One finger should free the dirt bin of a floor robot, and the bin should lock by itself when pushed in. Datum: robot centre on the floor, y forward, in mm. The latch turns on a 3 mm pin at y −122, z 59, between lugs 16.6 apart. Under it is a roof with its top at z 52.6 and a slot from y −92.5 to −84.4. Below the slot the bin's lid, top at z 50, has a pocket 2.4 deep whose front wall is at y −85.3. The bin leaves rearward. The finger presses at the body's rear edge, y −145 to −169, flush with z 78, in a notch 27.9 wide with its floor at z 59. A spring under y −135 gives 10 N, and 14 N when pressed. Dusty rooms; 50,000 a year.

A rocker does it in one piece: button at the rear, hook at the front, pin between. Acetal slides on steel pin and bin lid without grease. The side view holds most of the shape, so the mould parts in the middle plane.

The hook reaches z 48.3, or 1.7 mm into the lid. Pressing the button by 6° lifts it 36 × sin 6° = 3.8 mm, which clears. The hook's rear face slopes at about 30°, so the bin pushes it up on the way in. It holds below the pin's height, so a tug on the bin pulls it down and not open.

The finger needs 10 × 13/35 = 3.7 N at first and 5.2 N at the end. One foot rests on the roof when shut, and another stops the press. The button is 26.5 mm wide with a 2.2 mm shell, which thins to 1.8 mm at the foot of its rear slope, and a middle web. Its rear corners are chamfered to lead the notch past as the bin goes in.

The model, in build123d:

```python
"""Bin latch. A rocker between lugs on the roof: the button is at its rear, a hook at its front. x runs forward and y up from the robot's centre on the floor; z runs across from the latch's own middle, 3.5 to the left of that centre."""

import math
from build123d import *

DRAFT = 0.6
CORNER, ROOT = 1.2, 0.7  # inside radii: between walls, and at ribs or where room is short
TOP = 78
SPLIT = 48
BAND_R = 144.5
DECK_WALL = 2.2
ROOF = 50.4
ROOF_TOP = ROOF + DECK_WALL
LATCH_W = 26.5
LATCH_PIVOT, LATCH_ARM, LATCH_PRESS, HOOK_Y, LATCH_SPRING_Y = (-122, 59), 16, 6, -86, -135
BUTTON_CHAMFER = (4, 2)


def lean(height, angle=DRAFT):
    return height * math.tan(math.radians(angle))


def step(point, length, angle):
    return point[0] + length * math.cos(math.radians(angle)), point[1] + length * math.sin(math.radians(angle))


def heading(a, b):
    return math.degrees(math.atan2(b[1] - a[1], b[0] - a[0]))


def swung(point, centre, angle):
    return step(centre, math.dist(point, centre), heading(centre, point) + angle)


def upward(edges):
    face = Face(Wire(edges))
    return face if face.normal_at().Z > 0 else -face


def outline(*corners):
    """A polygon; a third number rounds that corner."""
    points, ends = [Vector(c[0], c[1]) for c in corners], []
    for k, corner in enumerate(corners):
        p, r = points[k], corner[2] if len(corner) > 2 else 0
        u, v = (points[k - 1] - p).normalized(), (points[(k + 1) % len(points)] - p).normalized()
        half = math.radians(u.get_angle(v)) / 2
        ends.append((p + u * (r / math.tan(half)), p + (u + v).normalized() * (r / math.sin(half) - r), p + v * (r / math.tan(half))) if r > 0 else (p, None, p))
    edges = []
    for (first, mid, last), following in zip(ends, ends[1:] + ends[:1]):
        if mid is not None:
            edges.append(Edge.make_three_point_arc(first, mid, last))
        if (following[0] - last).length > 1e-6:
            edges.append(Edge.make_line(last, following[0]))
    return upward(edges)


def disc(d, at=(0, 0)):
    return Pos(*at) * upward([Edge.make_circle(d / 2)])


def prism(face, z0, z1, draft=DRAFT):
    """A sketch drawn from z0 to z1, narrowing toward z1."""
    solid = Solid.extrude(Pos(0, 0, z0) * face, (0, 0, z1 - z0))
    if not draft:
        return solid
    sides = [f for f in solid.faces() if f.bounding_box().size.Z > abs(z1 - z0) / 2]
    return solid.draft(sides, Plane((0, 0, z0), z_dir=(0, 0, math.copysign(1, z1 - z0))), draft)


def turned(*profile, at=(0, 0)):
    """A half section (r, z) turned about an axis along z."""
    return Pos(*at) * Solid.revolve(Location(Plane.XZ) * outline(*profile), 360, Axis.Z)


def cone(d, z0, z1, at=(0, 0), draft=DRAFT):
    return turned((0, z0), (d / 2, z0), (d / 2 - lean(abs(z1 - z0), draft), z1), (0, z1), at=at)


def pad(faces, z0, z1, draft=DRAFT, mode=Mode.ADD):
    add([prism(face, z0, z1, draft) for face in (faces if isinstance(faces, list) else [faces])], mode=mode)


def waisted(d, z0, z1, seat, at=(0, 0)):
    """A long hole that has its size in the middle, and opens toward both ends."""
    low, high = (z0 + z1 - seat) / 2, (z0 + z1 + seat) / 2
    mouth = d / 2 + lean(low - z0, 0.7)
    return turned((0, z0), (mouth, z0), (d / 2, low), (d / 2, high), (mouth, z1), (0, z1), at=at)


def cut(*solids):
    add(list(solids), mode=Mode.SUBTRACT)


def inside_corners(part, where=lambda edge: True):
    """The edges at which two faces meet in a sharp inside corner."""
    first, corners = {}, ShapeList()
    for face in part.faces():
        for edge in face.edges():
            if edge in first and where(edge):
                normal, other = (side.normal_at(edge @ 0.5) for side in (face, first[edge]))
                if normal.cross(other).dot(edge % 0.5) < -0.6:
                    corners.append(edge)
            first[edge] = face
    return corners


def round_inside(builder, radius=CORNER, where=lambda edge: True):
    """Rounds the inside corners that the last feature has made."""
    last = set(builder.edges(Select.LAST))
    fillet(inside_corners(builder.part, lambda edge: edge in last and where(edge)), radius)


(y, z), crest, foot, tail = LATCH_PIVOT, -BAND_R - 0.7, 62.5, -168.6
heel = swung((-141, ROOF_TOP), LATCH_PIVOT, -LATCH_PRESS)
button = outline((crest, foot), (crest, TOP, 0.8), (-158.5, TOP, 1.5), (-168, 67, 2), (tail, foot + 1.5), (-166.4, foot + 1.5), (-166, 66.6), (-157.6, TOP - 2.2), (crest - 2.2, TOP - 2.2, CORNER), (crest - 2.2, foot))
arm = outline((crest - 1, foot), (-142.6, foot, ROOT), (heel[0] - 1.2, heel[1]), (heel[0] + 1.2, heel[1]), (-140.2, foot, ROOT), (y - 3, foot), (y, z - 1), (y + 10, ROOF_TOP + 1.4), (HOOK_Y - 12, ROOF_TOP + 1.4), (HOOK_Y - 12, ROOF_TOP), (HOOK_Y - 9, ROOF_TOP),
              (HOOK_Y - 9, ROOF_TOP + 1.4), (HOOK_Y - 5.4, ROOF_TOP + 1.4, ROOT), (HOOK_Y - 5.4, ROOF + 0.4), (HOOK_Y - 1, SPLIT + 0.3), (HOOK_Y, SPLIT + 0.3), (HOOK_Y, ROOF_TOP + 3.8, 2), (y + 10.5, ROOF_TOP + 3.8), (y - 1.5, foot + 2.4), (y - 5, foot + 3.4), (crest - 1, foot + 3.4))
with BuildPart() as latch:
    for s in (1, -1):
        pad(button, 0, s * LATCH_W / 2)
        pad([arm, disc(7.6, LATCH_PIVOT)], 0, s * LATCH_ARM / 2)
    pad(outline((crest - 1, foot + 1), (crest - 1, TOP - 1), (-158, TOP - 1), (-167, 66.6), (-167, foot + 1.5)), -1, 1, 0)  # web
    round_inside(latch, ROOT, lambda edge: edge.length > 5)
    corner = [(tail - BUTTON_CHAMFER[0], LATCH_W / 2 - 2 * BUTTON_CHAMFER[1]), (tail + BUTTON_CHAMFER[0], LATCH_W / 2), (tail - BUTTON_CHAMFER[0], LATCH_W / 2)]
    cut(*[Location(Plane.XZ) * prism(outline(*[(u, s * v) for u, v in corner]), -TOP, -SPLIT, 0) for s in (1, -1)])
    add(Pos(LATCH_SPRING_Y, 0) * Rot(-90, 0, 0) * cone(3.6, foot + 0.5, foot - 2, draft=0))  # the spring's peg
    cut(waisted(3.15, -LATCH_ARM / 2, LATCH_ARM / 2, 4, LATCH_PIVOT))

result = latch.part
```
